Short uprights hold an optics stand 105 mm above the cross rail of a table; this version is used twice in each machine, ten a year. The rails below and above are 45 mm wide, and from each an M8 screw projects 17 mm into the upright on its axis. The load is only about 50 N, but the stand mustn't rock, and one of the two also carries a small hand valve on its front face, held by a single M6 screw 45 mm above the lower end.

A round pillar would carry 50 N just as well, but it gives the valve no flat face. I take 45 mm slotted profile in 6063-T6. It covers the full width of both rails, so each joint is clamped over a 45 mm square and resists rocking, even with one screw.

The piece is sawn to 105 mm with square ends, since its length sets the height of the optics. The core is tapped M8 at both ends, 22 mm deep, which takes the 17 mm of screw with some to spare.

The valve's M6 nut slides into the front slot, so no hole is drilled for it. Both uprights are therefore the same piece, and either goes in either place.

CAD program (FreeCAD, mm):

```python
"""Support leg."""

import FreeCAD as App
import Part
from FreeCAD import Vector

UP = Vector(0, 0, 1)
DOWN = Vector(0, 0, -1)
P, P_RADIUS, SLOT_W, SLOT_LIP, SLOT_DEEP, SLOT_ROOM, SLOT_WALL, CORE_D, VOID = 45, 3, 8.2, 4.5, 12.2, 24, 8, 6.8, 6.5
HALF = P / 2
VOID_AT = HALF - 2 - VOID / 2
SLOT_FLOOR = HALF - SLOT_DEEP
END_THREAD = 22
SUPPORT_LEG = 105


def grid(dx, dy, x=0, y=0):
    """The corners of a rectangle about x, y."""
    return [(x + i * dx / 2, y + j * dy / 2) for i in (-1, 1) for j in (-1, 1)]


def drill(shape, d, depth, point=Vector(0, 0, 0), way=UP):
    """A hole from a face that looks along way."""
    return shape.cut(Part.makeCylinder(d / 2, depth, point, way * -1))


def profile(length, tapped=()):
    """A length of profile along z, its core tapped M8 at the ends that look along tapped."""
    bar = Part.makeBox(P, P, length, Vector(-HALF, -HALF, 0))
    corners = [e for e in bar.Edges if e.BoundBox.ZLength > length / 2]
    bar = bar.makeFillet(P_RADIUS, corners)

    heel = SLOT_ROOM / 2 - (SLOT_DEEP - SLOT_WALL)
    side = [(HALF, SLOT_W / 2), (HALF - SLOT_LIP, SLOT_W / 2), (HALF - SLOT_LIP, SLOT_ROOM / 2), (HALF - SLOT_WALL, SLOT_ROOM / 2), (SLOT_FLOOR, heel)]
    outline = side + [(x, -y) for x, y in side[::-1]]
    points = [Vector(x, y, 0) for x, y in outline]
    slot = Part.Face(Part.makePolygon(points + points[:1])).extrude(Vector(0, 0, length))
    for i in range(4):
        bar = bar.cut(slot.rotated(Vector(0, 0, 0), UP, 90 * i))

    for x, y in grid(2 * VOID_AT, 2 * VOID_AT):
        bar = bar.cut(Part.makeBox(VOID, VOID, length, Vector(x - VOID / 2, y - VOID / 2, 0)))

    bar = drill(bar, CORE_D, length, Vector(0, 0, length))
    for way in tapped:
        bar = drill(bar, 8, END_THREAD, Vector(0, 0, length if way.z > 0 else 0), way)
    return bar


result = profile(SUPPORT_LEG, (UP, DOWN))
Part.show(result)
```
